- Keeps liquid and dust out of the charging socket under the grip of a hand-held laboratory instrument.
- Datum: centre of the socket's hole, on the outer face of the base. The hole is 11 mm across, through a 2 mm wall, with free space behind the wall out to a radius of 6.5 mm.
- The socket's face lies 3.1 mm inside the datum and must not be pushed.
- The base slopes 12°, lowest at the rear. The cap's underside is to be level, 2 mm vertically below the datum.
- Room on the base: 33 mm across, 41 mm ahead of the datum and 10.5 mm behind it.
- Pulled off and pushed in by fingertips, without tools, at every charge. It must stay in during use.
- Wiped with 70% ethanol.
- 20,000 a year.

A cap that seals and snaps into a plain hole has to be soft, and silicone also stands ethanol wipes. It is compression moulded in one piece.

The plug is 11.5 mm across in the 11 mm hole, so it seals by 0.25 mm of squeeze all round. A bead of 12.5 mm sits just behind the 2 mm wall and holds the cap in. The plug is a hollow ring, 1.6 mm thick, so it can give inward as the bead passes the hole, and again as it leaves the mould. It ends 3 mm in, 0.1 mm short of the socket.

Outside lies a wedge, 20 x 24 mm. With a level underside on a base that slopes 12°, it grows from 0.8 mm thick at the rear to 5 mm at the front. The thick end gives the fingertips an edge to pull. It reaches 14 mm ahead of the hole's centre, so a pull there peels the bead out from one side instead of all at once.

The model, in CadQuery:

```python
"""Socket cap."""

import cadquery as cq

BASE = cq.Location((42.5, 0, 2), (0, 12, 0))  # the charging socket's axis, at the base
WALL = 2
PLAY = 0.1
RECESS_D = 11
CAP_FRONT, CAP_BACK, CAP_W = -14, 6, 24
CAP_BEAD, CAP_PLUG = 0.5, 3  # the bead snaps behind the wall
SQUEEZE = 0.25


def turned(*profile):
    """A profile of (radius, z), revolved about z."""
    return cq.Workplane("XZ").polyline(profile).close().revolve(360, (0, 0, 0), (0, 1, 0))


r = RECESS_D / 2 + SQUEEZE
cap = (
    cq.Workplane("XY")
    .moveTo(CAP_BACK - CAP_W / 2, -CAP_W / 2)
    .threePointArc((CAP_BACK, 0), (CAP_BACK - CAP_W / 2, CAP_W / 2))
    .lineTo(CAP_FRONT, CAP_W / 2)
    .lineTo(CAP_FRONT, -CAP_W / 2)
    .close()
    .extrude(-8)
    .edges("|Z")
    .edges("<X")
    .fillet(1.5)
)
below = cq.Workplane(cq.Plane(BASE.inverse)).rect(200, 200).extrude(-20)
cap = cap.cut(below)  # its sole is level
cap = cap.union(
    turned(
        (r - 1.6, 0),
        (r, 0),
        (r, WALL + PLAY),
        (r + CAP_BEAD, WALL + 0.2),
        (r + CAP_BEAD, WALL + 0.5),
        (r - 0.4, CAP_PLUG),
        (r - 1.6, CAP_PLUG),
    )
)

result = cap
```
